Two racks in a pneumatic actuator must turn a valve through 135°; this part joins them to the valve. Heights in mm count upward from the racks' mid-height.

- Racks: module 3, 25°, 70 wide, pitch lines 24 either side of the axis; 8,850 N each.
- Valve sleeve: 22 square, reaching −56, parallel or diagonal.
- Housing: sealed bore Ø56 from −76, the only way in; bush Ø30.05 from 58 to 70; sealed bore Ø30.5 to 78, with washers on it to 80.5.
- Stop cam, 42 to 58, takes the full torque: bore Ø35, seven inward ribs R6.5 to Ø31.5, 45° apart, the eighth missing.
- Top at 109: slot 4 × 4, M6 thread, pointer pressed onto a knurled Ø24 from 89 up, with flats 18 apart.
- With a tooth facing each rack, slot and flats lie square to the racks' travel, the missing rib 22.5° anticlockwise from it.
- Oily air at 8 bar inside, damp outside.
- 500 a year.

Everything has to pass up through a Ø56 bore, so the diameters step down: 55.4 at the foot, 54 over the teeth, 34.9 at the cam, 29.9 in the bush. I turn it from 42CrMo4 bar, hob the teeth and nickel-plate it against damp. A pitch radius of 24 at module 3 gives 16 teeth.

The racks give 2 × 8,850 × 0.024 = 425 N m. In the cam's seat, with its Ø31.4 core, torsion is 16 × 425,000 / (π × 31.4³) = 70 MPa.

The socket is two 22 squares at 45°. Their broach runs out into a Ø32 undercut, wider than the square's diagonal of 31.1, and the chips fall into a blind pilot 20 deeper.

Grooves take a nylon band at the foot and an O-ring at each end. Air pushes the part down with 0.8 × π/4 × (56² − 30.5²) = 1,390 N, so a circlip groove at 80.5 hangs it on the washers.

On a smooth Ø24 the pressed pointer could work loose. So I give that end a straight knurl of pitch 1, 0.28 deep and Ø24 over the crests, which bite into the pointer's bore. It is made before the flats and slot are milled and the part is plated.

CAD program (build123d, mm):

```python
"""Pinion."""

import math
from build123d import *

TRAVEL = 135
PILOT_PLAY = 0.1
LEAD_IN = 1
EDGE_BREAK = 0.5
F10_SQUARE = 22
CYL_HALF_H = 79
G14 = 13.16
G14_PITCH = 1.337
SHAFT_PROUD = 30
SLOT = 4
MODULE, TEETH, PRESSURE_ANGLE, BACKLASH, FACE_W = 3, 16, 25, 0.2, 70  # at 8 bar 75 MPa at the root of one rack tooth; at each stop two share it
PITCH_R, TOOTH_PITCH = MODULE * TEETH / 2, math.pi * MODULE
BAND_T = 1.5
BAND_FLOAT = 0.1
GUIDE_PLAY = 0.1
PINION_END, PINION_FOOT_D, PINION_FOOT_TOP, PINION_NECK_Z, PINION_NECK_D, PINION_HEAD_D = -75.5, 56, -58.5, -51, 40, 30
PINION_TOP = CYL_HALF_H + SHAFT_PROUD
FOOT_RING_Z, PINION_BAND_Z, HEAD_RING_Z = -71.5, -68, 73.5
SOCKET_DEPTH, SOCKET_PILOT, SOCKET_MOUTH, SOCKET_LEAD = 21, 22.5, 32, 2.5  # its floor lies 24.5 above the housing's mounting face at -79, ISO 5211 F10, and keeps the sleeve on the valve's stem
UNDERCUT_D, UNDERCUT_W, CHIP_ROOM = 32, 3, 20  # the broach runs out in the undercut, and its chips fall into the pilot beyond
JOURNAL_PLAY, LAND_PLAY = 0.2, 0.6  # band and bush keep the pinion's steel 0.25 off the cylinder
FOOT_JOURNAL, HEAD_JOURNAL = PINION_FOOT_D - LAND_PLAY, PINION_HEAD_D - GUIDE_PLAY
HEAD_BORE = HEAD_JOURNAL + LAND_PLAY
CAM_Z = 42
CAM_T = 16
SPLINE_D, SPLINE_ROOT, SPLINE_FLUTES, SPLINE_FLUTE_R, SPLINE_TIP_R = 35, 31.5, 7, 6.5, 3  # at most 430 MPa in the cam's hub at 8 bar
SPLINE_TOP, SPLINE_LEAD = CAM_Z + CAM_T - JOURNAL_PLAY, 1.5
SPLINE_CONE = [(SPLINE_D - 2 * SPLINE_LEAD, SPLINE_TOP), (SPLINE_D, SPLINE_TOP - SPLINE_LEAD)]
TOP_WASHER_T = 1.5
SHIM_T = 1
SPOT_Z = CYL_HALF_H - 1
CIRCLIP_Z = SPOT_Z + TOP_WASHER_T + SHIM_T
CIRCLIP_GROOVE = 28.6
CIRCLIP_W = 1.6
NOSE_D, NOSE_FLATS, NOSE_Z, NOSE_M, NOSE_THREAD = 24, 18, 89, 6, 16  # M6 of VDI/VDE 3845
KNURLS, KNURL_W = 74, 0.4  # a straight knurl of pitch 1, NOSE_D over its crests, grips the pressed pointer
PINION_BAND = (PINION_FOOT_D - GUIDE_PLAY - 2 * BAND_T, PINION_FOOT_D - GUIDE_PLAY, 8)
ENTRY_M = 20
PITCH = {2.5: 0.45, 3: 0.5, 4: 0.7, 5: 0.8, 6: 1, 8: 1.25, 10: 1.5, 16: 2, G14: G14_PITCH, ENTRY_M: 1.5}
TAP_DRILL = {2.5: 2.05, 3: 2.5, 4: 3.3, 5: 4.2, 6: 5, 8: 6.8, 10: 8.5, 16: 14, G14: 11.8, ENTRY_M: 18.5}
RUN_OUT = 2  # pitches of core hole below a blind thread
FOOT_RING = (52, 2.5)
HEAD_RING = (26, 2.5)
SQUEEZED = 0.8
GROOVE_WIDE = 1.25
UP = (Align.CENTER, Align.CENTER, Align.MIN)
CUT = Mode.SUBTRACT


def disc(d, z0, z1, mode=Mode.ADD):
    """A round boss, or with CUT a hole, between two heights."""
    with Locations((0, 0, min(z0, z1))):
        Cylinder(d / 2, abs(z1 - z0), align=UP, mode=mode)


def taper(d0, d1, z0, z1, mode=Mode.ADD):
    with Locations((0, 0, z0)):
        Cone(d0 / 2, d1 / 2, z1 - z0, align=UP, mode=mode)


def slab(length, width, z0, z1, mode=Mode.ADD):
    with Locations((0, 0, min(z0, z1))):
        Box(length, width, abs(z1 - z0), align=UP, mode=mode)


def tapped(m, z0, z1):
    """A blind thread from its mouth at z0, and the core hole beyond it."""
    disc(m, z0, z1, CUT)
    disc(TAP_DRILL[m], z1, z1 + math.copysign(RUN_OUT * PITCH[m], z1 - z0), CUT)


def flats(across, d, z0, z1):
    """Mills two flats, parallel to x, on a round of diameter d."""
    with GridLocations(1, across + d, 1, 2):
        slab(2 * d, d, z0, z1, CUT)


def turned(*corners):
    """Half the section of a round piece, from its corners as (diameter, height)."""
    with BuildSketch(Plane.XZ) as section:
        Polygon(*[(d / 2, z) for d, z in corners], align=None)
    return section.sketch


def hoop(inner, outer, z0, z1):
    return turned((inner, z0), (outer, z0), (outer, z1), (inner, z1))


def groove_sizes(bore, ring, z, depth=SQUEEZED):
    """Root diameter and flanks of the groove for an O-ring that seals outward against a bore."""
    return bore - 2 * depth * ring[1], z - GROOVE_WIDE * ring[1] / 2, z + GROOVE_WIDE * ring[1] / 2


def ring_groove(bore, ring, z, depth=SQUEEZED):
    root, z0, z1 = groove_sizes(bore, ring, z, depth)
    return hoop(root, bore + 2, z0, z1)


def band_groove(band, z):
    return hoop(band[0], band[1] + 2, z - BAND_FLOAT, z + band[2] + BAND_FLOAT)


def level(builder, z):
    """The edges that lie at one height."""
    return builder.edges().filter_by(lambda e: all(abs((e @ t).Z - z) < 0.01 for t in (0, 0.5, 1)))


def polar(r, angle):
    return r * math.cos(math.radians(angle)), r * math.sin(math.radians(angle))


def pinion_outline():
    base, root, tip = PITCH_R * math.cos(math.radians(PRESSURE_ANGLE)), PITCH_R - 1.25 * MODULE, PITCH_R + MODULE

    def involute(r):
        return math.degrees(math.tan(math.acos(base / r)) - math.acos(base / r))

    half = math.degrees((TOOTH_PITCH - BACKLASH) / 4 / PITCH_R) + involute(PITCH_R)
    radii = [base + (tip - base) * (k / 5) ** 1.5 for k in range(6)]
    with BuildSketch() as outline:
        with BuildLine():
            for k in range(TEETH):
                middle, step = 90 + k * 360 / TEETH, 360 / TEETH
                for side in (-1, 1):
                    Line(polar(root, middle + side * half), polar(base, middle + side * half))
                    Spline(*[polar(r, middle + side * (half - involute(r))) for r in radii])
                ThreePointArc(*[polar(tip, middle + side * (half - involute(tip))) for side in (-1, 0, 1)])
                ThreePointArc(*[polar(root, middle + turn) for turn in (half, step / 2, step - half)])
        make_face()
    return outline.sketch


def socket_outline():
    """Two squares, so that the valve's sleeve goes in parallel (ISO 5211) or diagonal (DIN 3337)."""
    with BuildSketch() as outline:
        for turn in (0, 45):
            Rectangle(F10_SQUARE, F10_SQUARE, rotation=turn)
    return outline.sketch


def cam_seat(play=0):
    """The round-toothed spline that drives the stop cam. It has no flute where the cam's eighth rib is missing, so that the cam fits one way only."""
    step = 360 / (SPLINE_FLUTES + 1)
    first = 90 - TRAVEL / 2 + step
    with BuildSketch() as seat:
        with Locations(Rot(0, 0, first)):
            Circle((SPLINE_D - play) / 2)
        with PolarLocations(SPLINE_ROOT / 2 + SPLINE_FLUTE_R, SPLINE_FLUTES, first, SPLINE_FLUTES * step):
            Circle(SPLINE_FLUTE_R + play / 2, mode=CUT)
        fillet(seat.vertices(), SPLINE_TIP_R - play / 2)
    return seat.sketch


foot = [(0, PINION_END), (FOOT_JOURNAL, PINION_END), (FOOT_JOURNAL, PINION_FOOT_TOP), (PINION_NECK_D, PINION_NECK_Z)]
floor = PINION_END + SOCKET_DEPTH
with BuildPart() as pinion:
    revolve(turned(*foot, (PINION_NECK_D, CAM_Z), (0, CAM_Z)), Axis.Z)
    chamfer(level(pinion, PINION_END), EDGE_BREAK)
    extrude(pinion_outline(), FACE_W / 2, both=True)
    extrude(Pos(0, 0, CAM_Z) * cam_seat(PILOT_PLAY), SPLINE_TOP - CAM_Z)
    revolve(turned(*SPLINE_CONE, (SPLINE_D, SPLINE_TOP)), Axis.Z, mode=CUT)
    disc(HEAD_JOURNAL, CAM_Z, NOSE_Z)
    chamfer(level(pinion, NOSE_Z), LEAD_IN)
    disc(NOSE_D, NOSE_Z, PINION_TOP)
    chamfer(level(pinion, PINION_TOP), EDGE_BREAK)
    with PolarLocations(NOSE_D / 2, KNURLS):
        with Locations(Rot(0, 0, 45)):  # a square on its corner cuts each V groove
            slab(KNURL_W, KNURL_W, NOSE_Z, PINION_TOP, CUT)
    with Locations(Rot(0, 0, 90)):
        flats(NOSE_FLATS, NOSE_D, NOSE_Z, PINION_TOP)
    slab(SLOT, NOSE_D, PINION_TOP - SLOT, PINION_TOP, CUT)
    tapped(NOSE_M, PINION_TOP, PINION_TOP - NOSE_THREAD)
    revolve(ring_groove(PINION_FOOT_D, FOOT_RING, FOOT_RING_Z), Axis.Z, mode=CUT)
    revolve(ring_groove(HEAD_BORE, HEAD_RING, HEAD_RING_Z), Axis.Z, mode=CUT)
    revolve(band_groove(PINION_BAND, PINION_BAND_Z), Axis.Z, mode=CUT)
    revolve(hoop(CIRCLIP_GROOVE, PINION_HEAD_D, CIRCLIP_Z, CIRCLIP_Z + CIRCLIP_W), Axis.Z, mode=CUT)
    extrude(Pos(0, 0, PINION_END) * socket_outline(), SOCKET_DEPTH, mode=CUT)
    disc(UNDERCUT_D, floor - UNDERCUT_W, floor, CUT)
    disc(SOCKET_PILOT, PINION_END, floor + CHIP_ROOM, CUT)
    taper(SOCKET_MOUTH, SOCKET_PILOT, PINION_END, PINION_END + SOCKET_LEAD, CUT)

result = pinion.part
```
